Design the fixed half of a stove door's hinge; there are two on each stove, so 4,000 a year.

Take the pin's axis as datum. The pin is 8 in diameter and upright. The firebox's front face is 19 behind the axis, in plate 4.76 thick, and you may cut through it. The iron door has an ear with a slot 15 high that straddles your part, with 8.5 of free radius round the axis. On the door's side the slot is open at the back and ends 13 from the axis. Inside the ear is a flat, 7.1 in front of the axis when the door is shut and reaching 14 past it on the side away from the door. As the door opens, this flat swings round toward the firebox. Your part must stop it, flat on flat, at no less than 100 degrees.

Someone leaning on the open door pushes with 150 N, 613 from the axis. That puts 92 Nm on the stop, and one hinge may have to take it alone. The front of the stove gets hot.

The stop angle decides the shape. A 12 mm foot centred behind the pin, with flanks tangent to a 7 mm nose, would stop the door at about 93 degrees. So the foot, 15 wide, is set toward the door's side: it runs from 3 on the side away from the door to 12 on the door's side. The flank then leans 12.4 degrees, and the ear's flat lies on it at about 103.

At the firebox face the root is 15 x 12.7 mm, with a section modulus of 476 mm³. With the door open it lies 20 further from the hand than the axis does, so it carries 95 Nm and sees 200 MPa. Common mild steel would bear that cold, but by 250 °C its yield is down to about 165 MPa. So the lug is S355, with 355 MPa of yield when cold and about 250 MPa at 250 °C. A 12 mm foot, from 0 to 12, would let the door swing to about 112 degrees, but its section modulus is only 305 mm³. It would see 311 MPa, so on a hot stove one lug working alone would be overstressed by a quarter and might stay bent. The firebox's designer is asked to cut the hole in the wall for the 15 mm foot.

It is laser cut from 12.7 plate, which leaves 2.3 of play in the ear's slot. The foot runs 4.76 further back, through the wall, to be welded from inside, where no bead gets in the ear's way. The hole is drilled to 8.3 for a free fit.

The model, in CadQuery:

```python
"""Hinge lug."""

import math
import cadquery as cq

PLATE = 4.76
HINGE_Y = -19
PIN_HOLE = 8.3
LUG_R, LUG_T, LUG_FOOT = 7, 12.7, (-3, 12)  # the foot leans away, to let the door swing wide


def polar(length, degrees):
    return length * math.cos(math.radians(degrees)), length * math.sin(math.radians(degrees))


def touch(p, way):
    return polar(LUG_R, math.degrees(math.atan2(p[1], p[0]) + way * math.acos(LUG_R / math.hypot(*p))))


left, right = [(x, -HINGE_Y) for x in LUG_FOOT]

result = (
    cq.Workplane("XY")
    .moveTo(*touch(left, 1))
    .threePointArc((0, -LUG_R), touch(right, -1))
    .lineTo(*right)
    .lineTo(LUG_FOOT[1], PLATE - HINGE_Y)
    .lineTo(LUG_FOOT[0], PLATE - HINGE_Y)
    .lineTo(*left)
    .close()
    .extrude(-LUG_T)
    .faces(">Z")
    .workplane(origin=(0, 0, 0))
    .hole(PIN_HOLE)
)
```
